- Holds the fixed lower jaw of a crimping head between two side plates, and clamps the stack.
- Side plates: 4 mm thick, 12 mm apart, with 10 mm holes in line. The jaw between them is 12 mm thick, with an 11.5 mm bore.
- The jaw's tail slides on another stud 56 mm behind, in a slot that lets the jaw come forward by 0.3 mm. The dies are 31.5 mm in front.
- A fitter must be able to raise the jaw at this stud by at least 0.5 mm, steplessly, with the head assembled, and then lock it.
- Load across the stud: 23 kN at every full crimp, and about 30 kN in a rare stall.
- 1,500 a year. Workshop air, occasional oil.

Because the jaw's bore is larger than the plates' holes, the stud can carry an eccentric collar. The collar is 11.47 mm in diameter and 0.7 mm off centre. Its throw first points back. Turned 55 degrees, it lifts the jaw by 0.7 × sin 55° = 0.57 mm and draws it forward by 0.7 × (1 − cos 55°) = 0.30 mm, which is all that the tail's slot allows. It still covers the 9.97 mm body all round, by 0.05 mm at the thinnest place, so the throw can hardly be larger.

Shear passes through two sections of the body: 30,000 / (2 × 78) = 192 N/mm² in a stall. I use 42CrMo4, turned, hardened to 38 HRC and ground.

The collar is 11.6 mm long and the body 19 mm, both shorter than what they pass through. The nuts therefore clamp the plates and the jaw, not the stud's shoulders. Each end has an M8 thread with a relief. A screwdriver slot in the left end lies in line with the throw and shows the setting.

CAD program (build123d, mm):

```python
"""Main stud. The lower jaw rides on its eccentric collar. 
 The jaw tilts back about as far as the collar draws it forward,
so the nests stay within 0.1 of their punches. The collar locks itself, and the nuts clamp it."""

from build123d import *

PLATE_T = 4
JAW_W = 12
HEAD_HALF = JAW_W / 2 + PLATE_T
PIN_LEAD = 0.4
SLIP = 0.03
STUD_BODY = {8: 10, 6: 8, 4: 5}  # thread: fitted body
STUD_OUT = {8: 9.2, 6: 7.5, 4: 5.5}  # thread: length outside each side plate
STUD_RELIEF = {8: (6.2, 2), 6: (4.6, 1.6), 4: (3, 1.2)}  # thread: diameter, width
STUD_BODY_L, STUD_LEAD = 2 * HEAD_HALF - 1, 0.3
COLLAR_D, COLLAR_L, COLLAR_THROW, DRIVER_SLOT = 11.5, 11.6, 0.7, 1.5  # the closure's setting
UP = (Align.CENTER, Align.CENTER, Align.MIN)


def plain_pin(d, length, lead=PIN_LEAD):
    with BuildPart() as pin:
        Cylinder(d / 2, length)
        chamfer(pin.edges().filter_by(GeomType.CIRCLE), lead)
    return pin.part


def grooved(shaft, root, start, width):
    """A shaft with a groove toward each end, which begins that far from its middle."""
    with BuildPart() as part:
        add(shaft)
        with Locations((0, 0, start), (0, 0, -start - width)):
            add(ring(root, 2 * root, width), mode=Mode.SUBTRACT)
    return part.part


def tie_stud(d):
    """A stud with a fitted body inside the head, and a thread with its relief at each end."""
    with BuildPart() as stud:
        add(plain_pin(d, 2 * (HEAD_HALF + STUD_OUT[d]), (d - STUD_RELIEF[d][0]) / 2))
        add(plain_pin(STUD_BODY[d] - SLIP, STUD_BODY_L, STUD_LEAD))
    return grooved(stud.part, STUD_RELIEF[d][0], STUD_BODY_L / 2, STUD_RELIEF[d][1])


def ring(bore, outside, height):
    with BuildPart() as part:
        with BuildSketch():
            Circle(outside / 2)
            Circle(bore / 2, mode=Mode.SUBTRACT)
        extrude(amount=height)
    return part.part


with BuildPart() as stud:
    add(tie_stud(8))
    with Locations((COLLAR_THROW, 0)):
        Cylinder((COLLAR_D - SLIP) / 2, COLLAR_L)
    with Locations((0, 0, -HEAD_HALF - STUD_OUT[8])):  # screwdriver slot in its left end, in line with the throw
        Box(COLLAR_D, DRIVER_SLOT, DRIVER_SLOT, align=UP, mode=Mode.SUBTRACT)

result = stud.part
```
